The ironworker's foot pedal stands loose on a concrete floor, and you're designing its base. It mustn't tip or creep when a foot presses the treadle with about 110 N.

Measure x from the foot-side edge of the pedal's box, toward the cable, and y from the middle. The box is steel, 121 long and 110 wide, and stands on your part. The treadle lies 69 above the floor side of the base and, fully pressed, reaches out to x −116. Its crank, 12.7 thick on the middle line, uses the base as its stop: at rest from x 70 to 80, fully pressed near x 11. A return spring, 15 across, pushes up from the base at x 10, y 26, and has to be kept in place there. The cable leaves at x 121, 80 up. We make 200 pedals a year.

To keep the pedal from tipping, the base must reach out beyond the foot. It starts at x −130, 14 past the tip of the pressed treadle, and ends at x 166, past the box. At 120 wide it leaves 5 beside the box for the weld.

S235 plate, 4.76 thick, is laser cut and bent once, and it is stiff enough to serve as the crank's stop.

The last 22 at the cable end are bent down by 7.8. The base then stands on this lip and on its far end, tilted by 1.5°, and its middle stays clear of an uneven floor.

Against creeping, a rubber strip, 120 x 20 and 3 thick, is glued under each end, flush with its edge, once the pedal is welded and painted. Bare steel isn't enough: the lip carries only some 30 N, and a mild steel edge doesn't bite into concrete. Friction alone holds the pedal. At 0.3, the foot's 110 N and the pedal's own 40 N give 45 N, so a foot that pushes more than 22° off plumb would shift it. At 0.6 on concrete, the rubber doubles the hold to 90 N, which is good for 39°, and the tilt stays the same. The lip slopes by 18° to the floor, so its strip bears along the outer edge, with only 0.25 N per mm.

A hole reamed to 9.98 at x 10, y 26 takes a pressed-in 10 mm dowel, and the spring sits over that. There is also a plain 8 mm hole on the middle line at x −74.

CAD program (build123d, mm):

```python
"""Pedal sole."""

import math
from build123d import *

def polar(radius, angle, about=(0, 0)):
    return about[0] + radius * math.cos(math.radians(angle)), about[1] + radius * math.sin(math.radians(angle))


T5 = 4.76
DOWEL_GRIP = 0.02
PEDAL_LEAN = 1.5
SOLE_X, SOLE_W, SOLE_LIP, SOLE_HOLE, SOLE_HOLE_D = (-130, 166), 120, 22, (-74, 0), 8
SOLE_SECTION = [(SOLE_X[0], 0), (SOLE_X[1] - SOLE_LIP, 0), (SOLE_X[1], (SOLE_X[0] - SOLE_X[1]) * math.tan(math.radians(PEDAL_LEAN)))]  # both ends stand on rubber strips, 120 x 20 x 3, glued on flush with the edges
PEDAL_SPRING_AT = (10, 26)
SPRING_DOWEL_D = 10
UP = (0, 0, 1)
ON_FLOOR = (Align.CENTER, Align.CENTER, Align.MIN)
CUT = Mode.SUBTRACT


def outline(points):
    """A face through corners (x, y) or (x, y, radius)."""
    corners = [p[:2] for p in points]
    if sum(a[0] * b[1] - a[1] * b[0] for a, b in zip(corners, corners[1:] + corners[:1])) < 0:
        corners.reverse()
    with BuildSketch() as sketch:
        Polygon(*corners, align=None)
        for x, y, radius in (p for p in points if len(p) == 3):
            fillet(sketch.vertices().sort_by_distance((x, y, 0))[0], radius)
    return sketch.sketch


def bent(points, thickness, radius):
    """Section of a bent sheet: one face runs through the points, the metal lies to their left."""
    ways = [math.degrees(math.atan2(b[1] - a[1], b[0] - a[0])) for a, b in zip(points, points[1:])]
    near, far = [points[0]], [polar(thickness, ways[0] + 90, points[0])]
    for point, before, after in zip(points[1:], ways, ways[1:]):
        turn = (after - before + 180) % 360 - 180
        near.append((*point, radius + thickness * (turn > 0)))
        far.append((*polar(thickness / math.cos(math.radians(turn / 2)), before + turn / 2 + 90, point), radius + thickness * (turn < 0)))
    return outline([*near, points[-1], polar(thickness, ways[-1] + 90, points[-1]), *reversed(far)])


def layer(face, z0, z1, mode=Mode.ADD, plane=Plane.XY):
    """Extrudes a face from z0 to z1 above a plane."""
    extrude(face.moved(plane.offset(z0).location), amount=z1 - z0, dir=plane.z_dir, mode=mode)


def at_level(points, z):
    return [(x, y, z) for x, y in points]


def drill(mouths, way, diameter, depth):
    with Locations(*[Plane(mouth, z_dir=way) for mouth in mouths]):
        Cylinder(diameter / 2, depth, align=ON_FLOOR, mode=CUT)


def holes(points, diameter, z0, z1):
    drill(at_level(points, z0), UP, diameter, z1 - z0)


with BuildPart() as sole:
    layer(bent(SOLE_SECTION, T5, T5), -SOLE_W / 2, SOLE_W / 2, plane=Plane.XZ)
    holes([SOLE_HOLE], SOLE_HOLE_D, 0, T5)
    holes([PEDAL_SPRING_AT], SPRING_DOWEL_D - DOWEL_GRIP, 0, T5)

result = sole.part
```
